Design the insulation for the side of an incubator whose liner is at 50 °C in a 20 °C room; the heating budget allows 30 W through each side, and one piece should suit left and right, 800 a year. From the liner's lower front corner, its side wall is 667 mm deep and 1,745 mm high, with the cabinet's steel skin 51.3 mm outside it; a horizontal plate closes the space 1,795 mm up, the upturned edge of the cabinet's base narrows it to 48.3 mm below the liner's bottom, and cables run down the corner behind the liner. An access port crosses the space 1,210 mm up and 333 mm back, where a rubber grommet with lips 84 mm in diameter sits on the liner.

The heat budget sets the thickness. A slab 1,795 × 667 mm has an area of 1.2 m². With foam of 0.04 W/mK (assumed) and 50 mm thick, it loses 0.04 / 0.05 × 1.2 × 30 = 29 W. Below 48 mm it would pass the 30 W allowed. The remaining 1.3 mm lets the steel skin slide on without scraping the foam.

The slab starts level with the liner's bottom, since further down the space is only 48.3 mm wide. It runs up to the plate, 50 mm past the liner's top, and so also covers the edge of whatever insulates the roof. At the back it ends with the liner and leaves the corner to the cables.

The port needs one 85 mm hole, which clears the grommet's lips by 0.5 mm all round. It goes straight through, so the same piece fits either side. A router cuts outline and hole from a flat slab without a dedicated tool.

The part in CadQuery (millimetres):

```python
"""Side batt, lying flat: x is the height above the floor, y the depth behind the cabinet's front, z the thickness.
The liner's lower front corner is at x = 125, y = 20."""

import cadquery as cq

PORT_Z = 1335
PORT_GROMMET = (60, 76, 84)  # bore, groove, lips
LINER_T = 1
LINER_Y = (20, 687)
LINER_Z = (125, 1870)
BATT = 50
BACK_WALL = LINER_Y[1] - LINER_T
MID_Y = (LINER_Y[0] + BACK_WALL) / 2

result = (
    cq.Workplane("XY", origin=(LINER_Z[0], LINER_Y[0], 0))
    .box(LINER_Z[1] + BATT - LINER_Z[0], LINER_Y[1] - LINER_Y[0], BATT, centered=False)
    .faces(">Z")
    .workplane(origin=(PORT_Z, MID_Y, BATT))
    .hole(PORT_GROMMET[2] + 1)
)
```
